- Joins a flat spiral spring to the shaft of a quarter-turn actuator, carries an indicator on top, and holds the wound spring when the unit is taken off.
- Datum: underside of the keeper plate z = 0, shaft on z.
- Actuator shaft, from below: 6.3 mm round to z = −1.0, then a 4.8 mm square to z = 5.5. The arbor may reach down to z = −5.8.
- Bushes for an 8 mm journal, flange faces at z = −0.45 and 15.15; behind each, an O-ring 8 × 1 in a 9.55 mm bore.
- Spring: strip 14 × 1.1 mm from z = 0.8 to 14.8. Its inner turn is 14 mm inside and ends in a hook, whose leg lies 1.65 mm off centre and reaches in to 4.1 mm from the axis. It pulls with up to 3.15 N·m.
- Keeper plate: 0.8 mm thick, window radius 7.4, with two opposite teeth reaching in to radius 5.1, each 3.2 mm wide at the tip and 6.4 mm at the root. At mid-stroke the teeth, the hook and one pair of the shaft's flats line up. Removed from the actuator, the arbor rests on them with 2.45 N·m.
- Indicator: 4.8 mm square, at least 6 mm long, above a housing face at z = 20.3.
- 5,000 a year.

Everything here is round except the squares, the dogs and one slot, so I turn it from C45 bar, broach the socket and mill the rest. Zinc plating protects the end that stands outside.

The body is 14 mm across, to suit the spring's inner turn. A slot 1.5 mm wide takes the 1.1 mm hook, with a flared mouth so that the arbor slides on easily from one end. The journals are 7.95 mm, which squeezes the O-rings by 20%.

The socket is 4.9 mm across flats, for a free fit on the 4.8 mm square. Below it the bore opens to 6.6 mm and clears the round shaft.

At the keeper plate the body is cut back to a hub of radius 4.6, inside the teeth. Two dogs stay, 4 mm wide and 1.4 mm high. They meet the teeth at about 6 mm radius, with 2,450 / (2 × 6) = 200 N each. In shear that is 200 / (4 × 1.4) = 36 MPa.

CAD program (FreeCAD, mm):

```python
"""Arbor. The keeper plate's underside, the brief's z = 0, lies at z = 23.5 here."""

import math
import FreeCAD as App
import Part
from FreeCAD import Vector

BLEND = 0.5
LEAD_IN, END_PLAY = 0.3, 0.1
DRILL_POINT = 118
SHAFT_D = 6.3
SQUARE = 4.8  # drive square, across flats
SQUARE_LENGTH = 6.5
VANE_TOP = 29.0
ARBOR_TOP, ARBOR_SQUARE_LENGTH = 51.8, 7.3
NECK_TOP = 20.0
PILOT_H = 2.2
PAD_TOP = 43.8
STRIP_W = 14.0
STRIP_T = 1.1
HOOK_R = 1.65
KEEPER_Z = 23.5
KEEPER_T = 0.8
DOG_W, DOG_H, DOG_PROUD, DOG_HUB_R, DOG_ROOT = 4.0, 1.4, 0.4, 4.6, 1.3
ARBOR_D = 14.0
JOURNAL_D = 8.0
JOURNAL_PLAY = 0.05
SLOT_W, SLOT_FLOOR, SLOT_RELIEF, SLOT_FLARE, FLARE_LENGTH = 1.5, 4.0, 0.7, 0.5, 2.0
SOCKET, SOCKET_CORNER, SOCKET_PILOT, SOCKET_MOUTH, CHIP_ROOM = 4.9, 0.5, 5.0, 6.6, 1.5


def tan(degrees):
    return math.tan(math.radians(degrees))


SIDES = (-1, 1)
SPRING_Z = KEEPER_Z + KEEPER_T
SPRING_TOP = SPRING_Z + STRIP_W
DOG_Z = KEEPER_Z - DOG_PROUD
ARBOR_BOTTOM = NECK_TOP - PILOT_H + END_PLAY
MOUTH_DEPTH = VANE_TOP - SQUARE_LENGTH + LEAD_IN - ARBOR_BOTTOM
SOCKET_DEPTH = MOUTH_DEPTH + SQUARE_LENGTH
JOURNAL_TOP = PAD_TOP + BLEND
SLOT_Y = HOOK_R - STRIP_T / 2


def prism(points, direction):
    """A straight-sided solid on the polygon through these points."""
    return Part.Face(Part.makePolygon(points + points[:1])).extrude(direction)


def turned(*profile, seam=0):
    """A solid of revolution through points (r, z); seam: the angle at which it starts and closes."""
    points = [Vector(r, 0, z) for r, z in profile]
    section = Part.Face(Part.makePolygon(points + points[:1]))
    solid = section.revolve(Vector(0, 0, 0), Vector(0, 0, 1), 360)
    return solid.rotated(Vector(0, 0, 0), Vector(0, 0, 1), seam)


def bore(d, depth):
    """A hole up from z = 0 with its lead-in; it ends in the drill's cone."""
    r = d / 2
    return turned((0, 0), (r + LEAD_IN, 0), (r, LEAD_IN), (r, depth), (0, depth + r / tan(DRILL_POINT / 2)), seam=45)


def square_end(length):
    """A drive square that stands on z = 0."""
    end = Part.makeBox(SQUARE, SQUARE, length, Vector(-SQUARE / 2, -SQUARE / 2, 0))
    return end.makeChamfer(LEAD_IN, [e for e in end.Edges if abs(e.CenterOfMass.z - length) < 1e-4])


def arbor_profile():
    """The turned outline (r, z), from the socket end to the tip."""
    journal, body, stub = (JOURNAL_D - JOURNAL_PLAY) / 2, ARBOR_D / 2, SHAFT_D / 2
    low, high = DOG_Z, SPRING_TOP + END_PLAY / 2
    return [(journal - LEAD_IN, ARBOR_BOTTOM), (journal, ARBOR_BOTTOM + BLEND), (journal, low), (body - LEAD_IN, low), (body, low + LEAD_IN),
            (body, high - LEAD_IN), (body - LEAD_IN, high), (journal, high), (journal, JOURNAL_TOP - BLEND), (journal - LEAD_IN, JOURNAL_TOP),
            (stub, JOURNAL_TOP), (stub, ARBOR_TOP - LEAD_IN), (stub - LEAD_IN, ARBOR_TOP)]


def beside_dogs(side):
    """The space beside the dogs and their hub, on one side."""
    x, far = DOG_W / 2, ARBOR_D
    cx = x + DOG_ROOT  # centre of the root fillet
    cy = math.sqrt((DOG_HUB_R + DOG_ROOT) ** 2 - cx ** 2)
    a = math.atan2(cy, cx)
    mx, my = cx - DOG_ROOT * math.cos(a / 2), cy - DOG_ROOT * math.sin(a / 2)
    hx, hy = DOG_HUB_R * math.cos(a), DOG_HUB_R * math.sin(a)

    def p(px, py):
        return Vector(side * px, py, DOG_Z)

    outline = Part.Wire([
        Part.LineSegment(p(x, -far), p(x, -cy)).toShape(),
        Part.Arc(p(x, -cy), p(mx, -my), p(hx, -hy)).toShape(),
        Part.Arc(p(hx, -hy), p(DOG_HUB_R, 0), p(hx, hy)).toShape(),
        Part.Arc(p(hx, hy), p(mx, my), p(x, cy)).toShape(),
        Part.LineSegment(p(x, cy), p(x, far)).toShape(),
        Part.LineSegment(p(x, far), p(far, far)).toShape(),
        Part.LineSegment(p(far, far), p(far, -far)).toShape(),
        Part.LineSegment(p(far, -far), p(x, -far)).toShape(),
    ])
    return Part.Face(outline).extrude(Vector(0, 0, DOG_H))


root = ARBOR_TOP - ARBOR_SQUARE_LENGTH
middle, mouth = SLOT_Y + SLOT_W / 2, DOG_Z + DOG_H

# the seam lies where the spring's slot is cut
arbor = turned((0, ARBOR_BOTTOM), *arbor_profile(), (0, ARBOR_TOP), seam=math.degrees(math.atan2(middle, ARBOR_D / 2)))

# drive square; its corners are the shaft's
around = Part.makeBox(ARBOR_D, ARBOR_D, ARBOR_SQUARE_LENGTH, Vector(-ARBOR_D / 2, -ARBOR_D / 2, root))
arbor = arbor.cut(around.cut(square_end(ARBOR_SQUARE_LENGTH).translated(Vector(0, 0, root))))

# socket for the actuator shaft's square
arbor = arbor.cut(Part.makeCylinder(SOCKET_MOUTH / 2, MOUTH_DEPTH, Vector(0, 0, ARBOR_BOTTOM)))
arbor = arbor.cut(bore(SOCKET_PILOT, SQUARE_LENGTH + CHIP_ROOM).translated(Vector(0, 0, ARBOR_BOTTOM + MOUTH_DEPTH)))
socket = Part.makeBox(SOCKET, SOCKET, SOCKET_DEPTH, Vector(-SOCKET / 2, -SOCKET / 2, ARBOR_BOTTOM))
socket = socket.makeFillet(SOCKET_CORNER, [e for e in socket.Edges if e.BoundBox.ZLength > SOCKET_DEPTH / 2])
arbor = arbor.cut(socket)

for side in SIDES:
    arbor = arbor.cut(beside_dogs(side))

# slot for the spring's hook
edge = ARBOR_D / 2 - SLOT_RELIEF
slot = prism([Vector(x, y, DOG_Z) for x, y in (
    (SLOT_FLOOR, SLOT_Y), (edge, SLOT_Y), (edge + SLOT_Y, 0), (edge + SLOT_Y, SLOT_Y + SLOT_W), (SLOT_FLOOR, SLOT_Y + SLOT_W))],
    Vector(0, 0, SPRING_TOP + END_PLAY - DOG_Z))
arbor = arbor.cut(slot)

# its lead-in
r, tilt = SLOT_W / 2, math.atan2(SLOT_FLARE, FLARE_LENGTH)
for side in SIDES:
    top = Vector(SLOT_FLOOR, middle, mouth + FLARE_LENGTH)
    low = Vector(SLOT_FLOOR, middle + side * SLOT_FLARE, mouth)
    out = Vector(0, side * r * math.cos(tilt), r * math.sin(tilt))
    bottom = low + Vector(0, 0, -r)
    flare = Part.Wire([
        Part.LineSegment(top, top + out).toShape(),
        Part.LineSegment(top + out, low + out).toShape(),
        Part.Arc(low + out, low + Vector(0, side * r, 0), bottom).toShape(),
        Part.LineSegment(bottom, top).toShape(),
    ])
    arbor = arbor.cut(Part.Face(flare).extrude(Vector(ARBOR_D / 2, 0, 0)))

result = arbor.removeSplitter()
Part.show(result)
```
